Background: an air piston of 100 mm nominal size runs 140 mm back and forth between two covers, with 8 mm more to spare. This barrel is its cylinder.

Requirements, from the front cover's face:
- The covers' faces stand at 0 and 177 mm. Their 99.92 mm spigots enter 7 mm in front and 6 mm behind.
- Each spigot carries an O-ring, and the piston another. All measure 101 mm across before they are squeezed.
- Four M8 tie rods on an 84 mm square pass outside and clamp the barrel endwise with 30 kN.
- Air is at 6 bar, 10 in a fault.
- The piston seal should last a million double strokes on grease put in at assembly.
- Coolant mist outside.
- 3,000 a year.

Drawn 6063-T6 cylinder tube comes close to size, so the work left is facing, chamfering and honing. The tube is 105 mm outside, a 2.5 mm wall. At 10 bar the hoop stress is 1 × 50/2.5 = 20 MPa, and the tie rods' threads still clear the tube by 2.9 mm.

Each end has a 1 mm chamfer that opens the bore to 102 mm. The free O-rings measure 101 mm, so they slide in without meeting an edge. The chamfer leaves a 1.5 mm wide end face of 488 mm², which the tie rods load to 61 MPa.

The bore is honed to Ra 0.4 µm for the piston seal. The tube is left bare, so the seal's life on this soft alloy and the outside's resistance to mist must be tested.

The model, in FreeCAD:

```python
"""Air barrel."""

import FreeCAD as App
import Part
from FreeCAD import Vector

LEAD = 1
AIR_BORE = 100
TUBE_D = 105
TUBE_L = 177


def rims(shape, *circles):
    """The round edges about the axis at these (diameter, z)."""
    return [e for e in shape.Edges if isinstance(e.Curve, Part.Circle)
            and any(abs(e.Curve.Radius - d / 2) < 0.001
                    and (e.Curve.Center - Vector(0, 0, z)).Length < 0.001
                    for d, z in circles)]


def make_ring(inner, outer, long):
    return Part.makeCylinder(outer / 2, long).cut(Part.makeCylinder(inner / 2, long))


barrel = make_ring(AIR_BORE, TUBE_D, TUBE_L)
barrel = barrel.makeChamfer(LEAD, rims(barrel, (AIR_BORE, 0), (AIR_BORE, TUBE_L)))

result = barrel
Part.show(result)
```
